Two small omni wheels support the front of a household robot; each needs a holder in the chassis. Datum: the floor point under the wheel's axle, x along the axle, y toward the robot's rim.

- Wheel: 50 diameter, 28 wide, turning on a fixed steel pin 5 × 35.
- Chassis: steel plate from 25 to 28 above the floor, with an opening x ±17.8 that runs from y −29 out through the plate's round edge, which crosses it between y 19 and 33. Beside it are two 3.4 screw holes, at x ±22 and y −6.
- Free height above the floor: 75.
- Worst load: 160 N upward, if the robot tips onto one wheel.
- Sills 15 high pass beneath.
- Grit and water come in with the wheel.

We need 200 a year. The wheel and its pin should be fitted on the bench, before the holder goes into the chassis.

The axle lies level with the chassis's underside, so the wheel has to stand up through the plate. The holder is therefore a hood, 35 wide, that rises through the opening, with an ear on each side that bears on the chassis from below. The 160 N then presses the ears against steel, and the screws only keep the part from dropping.

It is sintered in PA12, which forms the hollow hood without a mould and doesn't rust. Cheeks 3.2 thick leave 0.3 beside the wheel, and the hood clears the tread by 2. The pin's seats are reamed to 4.96 for a press fit. A half-round groove across each ear lets the pin in from the side.

The ears are 7 thick and 24 long. With 80 N on each at a lever of about 4.4, they see some 3 MPa. Their undersides are 18 above the floor, clear of the sills. One pilot hole in each ear takes a tapping screw from above.

The model, in FreeCAD:

```python
"""Caster mount. A hood that rises through the chassis; its ears bear on the chassis from below."""

import FreeCAD as App
import Part
from FreeCAD import Vector

CHASSIS_Z = 25
CASTER_D, CASTER_W, CASTER_PIN, CASTER_HOOD, CASTER_EARS = 50, 28, (5, 35), 28.5, [(-22, -6), (22, -6)]
TIGHT = 0.02
PILOT = {2.2: 1.7, 2.9: 2.3}
SIDE = App.Rotation(Vector(1, 1, 1), 120)  # turns x, y, z to y, z, x


def block(x, y, z):
    return Part.makeBox(x[1] - x[0], y[1] - y[0], z[1] - z[0], Vector(x[0], y[0], z[0]))


def axle_round(d, start, end):
    """Makes a cylinder around the caster's axle, between two places along x."""
    cylinder = Part.makeCylinder(d / 2, abs(end - start))
    cylinder.Placement = App.Placement(Vector(min(start, end), 0, CASTER_AXLE), SIDE)
    return cylinder


HOOD_UNDER, CASTER_AXLE = CHASSIS_Z - 7, CASTER_D / 2


def caster_hood():
    pin, wide = CASTER_PIN
    hood = axle_round(2 * CASTER_HOOD, -wide / 2, wide / 2)
    hood = hood.common(block((-30, 30), (-30, 16), (HOOD_UNDER, 60)))
    hood = hood.cut(axle_round(CASTER_D + 4, -CASTER_W / 2 - 0.3, CASTER_W / 2 + 0.3))
    return hood.cut(axle_round(pin - 2 * TIGHT, -wide / 2, wide / 2))


pin, wide = CASTER_PIN
mount = block((-26, 26), (-18, 6), (HOOD_UNDER, CHASSIS_Z))
corners = [e for e in mount.Edges if e.BoundBox.ZLength > 1]
mount = mount.makeFillet(3, corners)
mount = mount.cut(block((-wide / 2, wide / 2), (-30, 30), (HOOD_UNDER, CHASSIS_Z)))
mount = mount.fuse(caster_hood()).removeSplitter()
for s in (-1, 1):
    mount = mount.cut(axle_round(pin + 0.6, s * wide / 2, s * 30))
    mount = mount.cut(axle_round(pin + 2.5, s * wide / 2, s * (wide / 2 + 1.5)))
for x, y in CASTER_EARS:
    mount = mount.cut(Part.makeCylinder(PILOT[2.9] / 2, CHASSIS_Z - HOOD_UNDER, Vector(x, y, HOOD_UNDER)))

result = mount.removeSplitter()
Part.show(result)
```
